Each of the two clamps in a bag gripper hangs its air cylinders from this part. 120 a year. Positions from the clamp's centre:

- It rests on two frame bars 25 wide, centred at y = ±117.5, with M8 threads at x = ±95.
- Press cylinder underneath: four M8 threads at (±28, ±28), 290 N.
- Two jaw cylinders underneath, on brackets with M8 threads at (65, 68) and (95, 68), and at (−65, −68) and (−95, −68). Each pushes up with 1,870 N or pulls down with 1,680.
- Input box on top, with M4 screws at (0, ±52).
- Three 6 mm hoses and three 3 mm leads pass down on each side, near (85, −30) and (−85, 30).
- The next plate starts at x = 135 on one side.
- It rides on the end of a robot arm, so keep it light.

The plate spans 235 mm between the bars, and the jaw cylinders load it 49.5 mm inside each one. With both pushing, the middle sees 1,870 × 49.5 = 93 N m.

A flat 6061 plate of 9.53 mm is enough. The weakest section runs through a hose hole and two screw holes, where about 190 of the 250 mm width is left. Its section modulus is some 2,880 mm³, so the stress is 32 MPa. Thinner would hold too, but would flex more under the cylinders and leave less thread for the input box.

It is laser-cut to 250 × 260, which covers both bars and stays 10 clear of the next plate. Twelve 9 mm holes take M8 screws from above, so the frame's screws and all three cylinders are reached from one side. Two 44 mm holes pass the hoses and leads and leave room for a rubber grommet. The box's two M4 holes are tapped.

CAD program (CadQuery, mm):

```python
"""Clamp plate."""

import cadquery as cq

CLEAR = {3: 3.4, 4: 4.5, 5: 5.5, 6: 6.6, 8: 9, 10: 11, 12: 13.5, 16: 17.5, 20: 22}  # ISO 273
DECK_T = 9.53
FRAME_W = 260
BEAM_T = 25
CLAMP_PLATE = (250, 260)
JAW_ARM_X = 80
CYLINDER_AT = (JAW_ARM_X, 68, -45)
PRESS_SCREWS = (56, 56)
INPUT_BOX_SCREWS = [(0, -52), (0, 52)]


def corners(w, h):
    return [(sx * w / 2, sy * h / 2) for sx, sy in ((1, 1), (-1, 1), (-1, -1), (1, -1))]


CLAMP_PLATE_SCREWS = corners(190, FRAME_W - BEAM_T)
BRACKET_SCREWS = [(s * (CYLINDER_AT[0] + d), s * CYLINDER_AT[1]) for s in (1, -1) for d in (-15, 15)]
CLAMP_AIR_HOLES, AIR_HOLE_D = [(-85, 30), (85, -30)], 44


def plate(size, t, r):
    return cq.Workplane("XY").box(*size, t, centered=(True, True, False)).edges("|Z").fillet(r)


top_plate = (
    plate(CLAMP_PLATE, DECK_T, 8)
    .faces(">Z")
    .workplane(origin=(0, 0, DECK_T))
    .pushPoints(CLAMP_PLATE_SCREWS + corners(*PRESS_SCREWS))
    .hole(CLEAR[8])
    .pushPoints(BRACKET_SCREWS)
    .hole(CLEAR[8])
    .pushPoints(CLAMP_AIR_HOLES)
    .hole(AIR_HOLE_D)
    .pushPoints(INPUT_BOX_SCREWS)
    .hole(4)
)

result = top_plate
```
